Soft tip for a toy dart, five darts to a toy, 500,000 a year. The tip has to stick to smooth surfaces, and it is small enough to be swallowed, so it must never come off.

- Dart: hard polypropylene, 4.2 mm in diameter, 55 mm from its tail to the front of its head.
- Head: the front 7 mm, 2.7 mm thick, with two rings of 3.6 mm.
- EN 71-1 asks for at least 57 mm over all.
- Loaded darts stand side by side, 12 mm apart.
- A finished dart weighs about 0.6 g and hits at 8 m/s.
- Children will pull, twist and chew the tip.

A cup pushed or glued onto polypropylene could be pulled off, since little sticks to that plastic. So the cup is injection moulded over the finished head, from a soft thermoplastic elastomer. It fills the grooves round both 3.6 mm rings, so its 2.7 mm bore would have to stretch by a third to slip off. The rings alone are too weak a hold. Their steps come to 9 mm², so the 90 N of the usual toy pull test would press on them with 10 MPa, and soft elastomer stretches by a third at about 1 MPa. The elastomer must therefore be a SEBS grade made for moulding onto polypropylene, which, unlike glue, fuses with the head. The pull that bond and rings take together is to be tested.

A sleeve 5.4 mm across covers the whole 7 mm of the head and ends against the dart's shoulder. That leaves 0.9 mm of rubber over the rings.

The lip lies 3 mm ahead of the head, so the dart is 58 mm long, 1 mm over the minimum. The hollow is 1.8 mm deep, and 1.2 mm of rubber remains between it and the hard head to soften the hit.

The cup is 8 mm wide, which keeps 4 mm between neighbours. It thins toward the lip, so that it flattens on a surface and seals. The mould parts at the lip.

CAD program (FreeCAD, mm):

```python
"""Suction cup. The dart's axis is y: the lip is at y = -19.9, the sleeve's end at -9.9 and the end of the dart's tail at 38.1."""

import FreeCAD as App
import Part
from FreeCAD import Vector

HOOK_Y = 36.6
CUP_D = 8
DART_L, CUP_L, CUP_SLEEVE_D = 58, 10, 5.4  # EN 71-1 asks 57 mm of a suction dart

DART_END = HOOK_Y + 1.5
CUP_Y = DART_END - DART_L
DART_HEAD = [(r, CUP_Y + y) for r, y in ((0, 3), (1.4, 3), (1.8, 3.4), (1.8, 4.4), (1.35, 4.6), (1.35, 6.4), (1.8, 6.6), (1.8, 7.6), (1.35, 7.8), (1.35, CUP_L))]  # two barbs key the cup that is moulded over them

r, sleeve = CUP_D / 2, CUP_SLEEVE_D / 2
outside = [(0, 1.8), (1.8, 1.5), (r - 0.5, 0), (r, 0.4), (r - 0.2, 1), (sleeve + 0.08, 2.4), (sleeve - 0.02, CUP_L)]
profile = [*((radius, CUP_Y + y) for radius, y in outside), *reversed(DART_HEAD)]
points = [Vector(radius, y, 0) for radius, y in profile]
section = Part.Face(Part.makePolygon(points + points[:1]))

result = section.revolve(Vector(0, 0, 0), Vector(0, 1, 0), 360)
Part.show(result)
```
